Needed: 10 million interlock sleeves a year for a drug injector. Heights are from the sleeve's rear end.

It slides in a grip whose bore is 11.96 mm at the ledge and widens to the rear by half a degree a side. Undocked, it rests on the grip's ledge at 7.5 mm and takes 35 N. Turned 90 degrees, it drops 21 mm through two grooves, 4.3 mm wide and 14 mm across.

Inside it is the piston: 8.4 mm shank, 9.4 mm barrel starting at 30.65 mm, then a 9 mm head. The barrel passes the 35 N to the sleeve. Two keys, 2.1 mm wide, reach through the sleeve into the grip between 3.95 and 6.1 mm, and turn 90 degrees in it. They enter from the front, sprung in to 11 mm across.

The head has two opposed pockets, square to the keys: 0.95 mm deep, 3.9 mm wide at the foot and 2.7 at the top, from 33.1 to 37.35 mm. Undocked, the sleeve must lock into them against 0.12 N m. A port's rim, at 7 mm radius, comes down to 34.3 mm and must free it. It waits two years in store.

One acetal moulding does the blocking and the springing, since acetal slides well and makes a good spring.

Two lugs, 13.7 mm across with undersides at 7.65 mm, stand over the ledge with 0.15 mm of play. Their flats carry 35 / (2 x 2.2 x 0.87) = 9 MPa. An inner flange at 30.5 mm takes the barrel. Ramps under the lugs lift them back onto the ledge.

Two wings spring from the front, each with a tooth in a pocket. The rim presses a wing about 0.9 mm, until its heel stops on the tube at 11 degrees, and the tooth clears the head by 0.25 mm. The arms are only 0.65 to 0.75 mm thick near their roots to bend easily, and are relaxed in store.

Channels 2.3 mm wide lead the keys in, and quarter-turn windows let them swing. The tail below stays a closed ring. Two bands with slots run along the outside.

The model, in build123d:

```python
"""Safety sleeve."""

from math import cos, radians, tan
from build123d import *

STROKE = 21
END_PLAY = 0.15
CLOSE_PLAY = 0.1
DRAFT = 0.5
HUB_FLOOR = 7.8
HUB_TOP = 17.5
TRENCH = 0.65
RIM_R = 9
LEDGE = 18.3
SLEEVE_R, SLEEVE_BORE_R, SLEEVE_H = 5.9, 4.8, 31.5
BAND_W, BAND_R, PAD_R, PAD_H, PLAQUE = 4, 6.45, 6.6, 2.7, 1.4
SLOT_W, SLOT_H, SLOT_Z = 2.3, 10.2, 21.2
WING_X, WING_RISE, WING_PRESS, RELIEF = 7.2, 20, 11, 0.4
WING_ROOT_T, WING_WAIST_T, WING_TIP_T, WING_TAPER_L, RIDGE_W, RIDGE_H = 0.75, 0.65, 1, 3, 0.5, 0.4
PIVOT_X, PIVOT_Z = 2.6, 32.5  # the line about which a wing turns as its arms bend
TOOTH_W, TOOTH_H, TOOTH_FOOT_X, TOOTH_TIP_X, TOOTH_TIP_R = 2, 5.2, 6.3, 5.7, 0.6  # as docked
HEEL_X, HEEL_W, TOOTH_CLEAR = 5.1, 0.6, 0.25  # the wing's stop, and the docked tooth's gap to the head
LUG_R, LUG_H, RAMP_L, RAMP_H, TAIL_RING_H = 6.85, 1.8, 1.8, 0.7, 3.5
FLANGE_TOP, FLANGE_T, CHANNEL_R, CHANNEL_W, KEYWAY_W = 30.5, 1, 5.5, 2.3, 2.6
HEAD_R = 4.5
SHANK_R = 4.2
KEY_H = 5.6
SLOPE = tan(radians(DRAFT))
PISTON_Z = HUB_FLOOR + STROKE
SLEEVE_Z = PISTON_Z - TRENCH + END_PLAY
LUG_Z = HUB_TOP + LEDGE + END_PLAY - SLEEVE_Z
KEYWAY_TOP = PISTON_Z + KEY_H + END_PLAY - SLEEVE_Z
TAIL_BORE_R = SLEEVE_BORE_R + SLOPE * FLANGE_TOP
GAP_W = TOOTH_W + 0.8
ON_BASE = (Align.CENTER, Align.CENTER, Align.MIN)


def bar(radius, width, angle=0):
    """A strip along Y across a circle: the outline of two opposite bands, lugs or grooves."""
    with BuildSketch() as strip:
        Circle(radius)
        Rectangle(width, 3 * radius, rotation=angle, mode=Mode.INTERSECT)
    return strip.sketch


def corner(sketch, x, y):
    return sketch.vertices().sort_by_distance((x, y, 0))[0]


def sleeve_bore():
    """Drafted from the rear end up to the flange"""
    with BuildPart() as bore:
        Cone(TAIL_BORE_R, SLEEVE_BORE_R, FLANGE_TOP, align=ON_BASE)
        extrude(bore.faces().sort_by(Axis.Z)[-1], 2 * TOOTH_H)
    return bore.part


def key_channels():
    """One behind each band, drafted to the front, for the piston's keys to pass at assembly."""
    with BuildPart() as channels:
        with BuildSketch(Plane.XY.offset(LUG_Z)):
            add(bar(CHANNEL_R, CHANNEL_W))
        extrude(amount=SLEEVE_H, taper=-DRAFT)
    return channels.part


def wing_tooth():
    """Drawn as docked, clear of the head and with its heel stopped on the tube, then swung back into the latch."""
    with BuildPart() as tooth:
        with BuildSketch(Plane.XZ) as outline, Locations((0, SLEEVE_H)):
            Polygon((HEEL_X, 0), (HEEL_X + HEEL_W, 0), (TOOTH_FOOT_X, 2), (TOOTH_TIP_X, TOOTH_H),
                    (HEAD_R, TOOTH_H), (HEAD_R, 2), align=None)
            fillet(corner(outline, TOOTH_TIP_X, SLEEVE_H + TOOTH_H), TOOTH_TIP_R)
        extrude(amount=TOOTH_W / 2, both=True)
        with Locations((0, 0, SLEEVE_H)):
            Cone(SLEEVE_BORE_R + CLOSE_PLAY, HEAD_R + TOOTH_CLEAR, TOOTH_H, align=ON_BASE, mode=Mode.SUBTRACT)
    return tooth.part.rotate(Axis((PIVOT_X, 0, PIVOT_Z), (0, 1, 0)), -WING_PRESS)


slant, wing_z = cos(radians(WING_RISE)), SLEEVE_H + RELIEF
root, tip = BAND_W / 2 / slant, WING_X / slant
pad_z, crest = wing_z + WING_ROOT_T / slant - PAD_H, WING_TIP_T + RIDGE_H
# a half ring that springs from both bands, with arms tapered to bend evenly; the port's rim presses on its ridge
with BuildPart() as wing:
    with BuildSketch(Plane.XZ):
        Polygon((root, 0), (tip + 1, 0), (tip + 1, crest), (tip - RIDGE_W / 2, crest), (tip - RIDGE_W, WING_TIP_T),
                (root + WING_TAPER_L + 1, WING_TIP_T), (root + WING_TAPER_L, WING_WAIST_T), (root, WING_ROOT_T),
                align=None)
    extrude(amount=PAD_R, both=True)
    with BuildSketch():
        Ellipse(tip, BAND_R)
    extrude(amount=2 * crest, dir=Vector(0, 0, 1).rotate(Axis.Y, WING_PRESS), mode=Mode.INTERSECT)
with BuildPart() as ramp:  # lifts each lug back onto the ledge against the wings' push
    with BuildSketch(Plane.XZ), Locations((BAND_W / 2, LUG_Z)):
        Polygon((-RAMP_L, 0), (0, 0), (0, RAMP_H), align=None)
    extrude(amount=RIM_R)
with BuildPart() as keyway:  # a key comes down its channel, and makes its quarter turn in this window
    side = KEYWAY_W / 2
    with BuildSketch(Plane.XZ.offset(-side)):
        Polygon((-side, TAIL_RING_H), (RIM_R, TAIL_RING_H), (RIM_R, KEYWAY_TOP), (side + 1, KEYWAY_TOP),
                (side, KEYWAY_TOP + 0.4), (side, LUG_Z), (-side, LUG_Z), align=None)
    extrude(amount=RIM_R)
with BuildPart() as sleeve:
    for radius, z, height in (BAND_R, LUG_Z, SLEEVE_H - LUG_Z), (LUG_R, LUG_Z, LUG_H), (PAD_R, pad_z, PAD_H):
        with BuildSketch(Plane.XY.offset(z)) as band:
            add(bar(radius, BAND_W))
            fillet(band.vertices(), 0.15)
        extrude(amount=height)
    with PolarLocations(0, 2):
        add(ramp, mode=Mode.SUBTRACT)
    with BuildSketch(Plane.XZ):  # the tube; its long tail follows the draft of the grip's bore
        Polygon((0, 0), (SLEEVE_R - 0.1, 0), (SLEEVE_R + SLOPE * LUG_Z, 0.3), (SLEEVE_R, KEYWAY_TOP),
                (SLEEVE_R, SLEEVE_H), (0, SLEEVE_H), align=None)
    revolve()
    with Locations((0, -PAD_R, pad_z + PAD_H / 2)):
        Box(PLAQUE, 0.16, PLAQUE)
    with PolarLocations(0, 2):
        with Locations(Location((0, 0, wing_z - BAND_W / 2 * tan(radians(WING_RISE))), (0, -WING_RISE, 0))):
            add(wing)
    with BuildSketch(Plane.XZ), Locations((0, SLEEVE_H + RELIEF / 2)), GridLocations(BAND_W, 0, 2, 1):
        Circle(RELIEF / 2)  # a round relief under each root
    extrude(amount=LUG_R, both=True, mode=Mode.SUBTRACT)
    add(sleeve_bore(), mode=Mode.SUBTRACT)
    # the piston's barrel bears on a flange, broken under the teeth and at the channels
    with BuildSketch(Plane.XY.offset(FLANGE_TOP)):
        Circle(CHANNEL_R)
        Circle(SHANK_R + CLOSE_PLAY, mode=Mode.SUBTRACT)
        Rectangle(2 * LUG_R, GAP_W, mode=Mode.SUBTRACT)
    extrude(amount=-FLANGE_T)
    add(key_channels(), mode=Mode.SUBTRACT)
    with BuildSketch(Plane.XZ), Locations((0, SLOT_Z)):
        SlotOverall(SLOT_H, SLOT_W, rotation=90)
    extrude(amount=LUG_R, both=True, mode=Mode.SUBTRACT)
    for y in (BAND_R, -BAND_R):
        band_face = sleeve.faces().sort_by_distance((0, y, SLOT_Z - SLOT_H))[0]
        fillet(band_face.inner_wires()[0].edges(), 0.2)
    with PolarLocations(0, 2):
        add(keyway, mode=Mode.SUBTRACT)
        add(wing_tooth())

result = sleeve.part
```
